Inside a robot's forearm, a long hollow shaft takes the wrist's tilting drive from the gear case to a bevel: 26 N m at peak, up to 2,900 rpm.

Positions run forward from the rear end of the driving gear's spline. That hub has 32 teeth of module 0.8 from 0 to 31, with a funnelled mouth at its front; the shaft enters it blind. The bevel has a 27.5 bore from 1,001 to 1,026, then the same spline to 1,045. Between them, a 28 mm bronze bush stands at 420 to 440 and a 28 mm lip seal at 442 to 450; both come on from the rear. Another shaft, 31 bore, surrounds ours from 34 to 408.

A 14 mm shaft runs inside. Its two bushes, at 335 and 685, grip a 20 mm bore by O-rings and enter from the front. The aluminium forearm grows lengthwise as it warms. We build 600 yearly.

One end has to hold and the other has to slide, because steel and aluminium grow differently. The front end therefore has a ground land of 27.52, pressed 0.02 tight into the bevel, while the rear spline slides in its gear.

I start from C45 precision tube, 30 outside and 20 inside, 1,042 long, and turn it to 28, with 0.3 left on the lands for grinding. A tube drawn to 28 may come 0.08 under size, and a land of 27.94 would not clean up. The finished shaft clears the surrounding one by 1.5 mm all round. Both ends are hobbed and induction-hardened. The stretch from 410 to 455 from the rear end is hardened too, to 55 HRC, before it is ground: the seal's lip rubs there at 4.2 m/s, and would wear a groove in soft C45. At the spline's root the tube is 23.4 over 20, and 26 N m gives about 22 MPa in shear.

The rear starts with an 11 mm pilot nose, which finds the gear's funnel before the teeth meet. Behind that spline a land of 27.94 is ground as far as 455 from the end, so bush and lip seal both run on it. A ramp of 20°, 6.2 long, leads the seal's lip up to this land; a step only 2.5 long would stand at 42° and could cut it. The spline's teeth lie before the ramp. So a thin sleeve, 27.9 outside and 27.3 inside, covers the spline as far as the ramp while the seal goes on, and is then drawn out to the rear. Over the pilot nose the sleeve narrows at 20° to 25.5 outside, or its own edge would cut the lip.

The front mouth of the bore has a 20° ramp, 1.3 long, to let the O-rings in uncut.

The part in CadQuery (millimetres):

```python
"""Bend tube. z = 0 is its rear end face, which stands at 2 in the brief's positions; z runs forward.

Both splines are induction-hardened, and so is the land from 410 to 455, to 55 HRC, before it is ground.
A thin sleeve covers the rear spline while the lip seal goes on.
"""

import math
import cadquery as cq

FOREARM = 1225              # J3 to the wrist centre
RAMP = 20                   # degrees, on the lead-ins of seals, and of bearings that go in blind
DRIVE_FIT = 0.02            # interference of a shaft in the hub that it drives


def polar(radius, angle):
    return (radius * math.cos(math.radians(angle)), radius * math.sin(math.radians(angle)))


def flare(length):
    return length * math.tan(math.radians(RAMP))


SPLINE_MODULE, SPLINE_PLAY = 0.8, 0.02
SPLINES = {"Bend": 32}


def gap_side(module, teeth, play, heights=(-1.25, -0.6, 0, 0.6, 1.2)):
    """Points (radius, half angle of the gap) up an involute flank of 20 degrees."""
    pitch = module * teeth / 2
    base = pitch * math.cos(math.radians(20))
    involute = lambda r: math.tan(a := math.acos(min(base / r, 1))) - a
    half = (math.pi * module / 2 + play) / (2 * pitch) - involute(pitch)
    return [(r := pitch + h * module, math.degrees(half + involute(r))) for h in heights]


def spur_gaps(module, teeth, start, end, play):
    left, right = ([polar(r, s * a) for r, a in gap_side(module, teeth, play)] for s in (1, -1))
    gap = (
        cq.Workplane("XY", origin=(0, 0, start))
        .spline(right)
        .lineTo(*left[-1])
        .spline(left[::-1])
        .close()
        .extrude(end - start)
        .val()
    )
    return cq.Workplane("XY").polarArray(0, 180 / teeth, 360, teeth).eachpoint(lambda loc: gap.moved(loc))


def spline_bore(train):
    """The hole that the broach starts from."""
    return SPLINE_MODULE * SPLINES[train] - 1


def tip_d(module, teeth):
    return module * (teeth + 2)


SHAFTS = {
    "Bend": {
        "d": 28, "bore": 20, "start": 130, "end": FOREARM - 53,
        "rear": {"nose": 11, "spline": 31, "land_d": 27.94, "land": 455},
        "front": {"nose": 0, "spline": 17, "land_d": 27.5 + DRIVE_FIT, "land": 43},
    },
}
RUN_OUT = 10  # for the hob
TUBE_MOUTH = [(SHAFTS["Bend"]["bore"] / 2 + flare(z), SHAFTS["Bend"]["end"] - SHAFTS["Bend"]["start"] - 1.3 + z) for z in (0, 1.3)]  # the ramp by which the O-rings enter


def shaft_end(train, nose, spline, land_d, land):
    """The outside of one end, from its face: nose, spline blank, run-out and land."""
    tip, root = tip_d(SPLINE_MODULE, SPLINES[train]) / 2, spline_bore(train) / 2 - 0.6
    nose_points = [(root + 0.4, 2), (root + 0.4, nose)] if nose else []
    climb = (land_d / 2 - root) / flare(1) if nose else 2.5  # the lip seal comes on over the nose, and wants a ramp
    return [(root, 0), *nose_points, (tip, nose + 2), (tip, spline - 3), (root, spline), (root, spline + RUN_OUT - 2.5),
            (land_d / 2, spline + RUN_OUT - 2.5 + climb), (land_d / 2, land), (SHAFTS[train]["d"] / 2, land)]


def make_bend_tube():
    s = SHAFTS["Bend"]
    length = s["end"] - s["start"]
    rear = shaft_end("Bend", **s["rear"])
    front = [(r, length - z) for r, z in shaft_end("Bend", **s["front"])[::-1]]
    tube = (
        cq.Workplane("XZ")
        .polyline([(s["bore"] / 2, 0), *rear, *front, *TUBE_MOUTH[::-1]])
        .close()
        .revolve(360, (0, 0), (0, 1))
    )
    for start, end in ((-1, s["rear"]["spline"]), (length - s["front"]["spline"], length + 1)):
        tube = tube.cut(spur_gaps(SPLINE_MODULE, SPLINES["Bend"], start, end, SPLINE_PLAY))
    return tube


result = make_bend_tube()
```
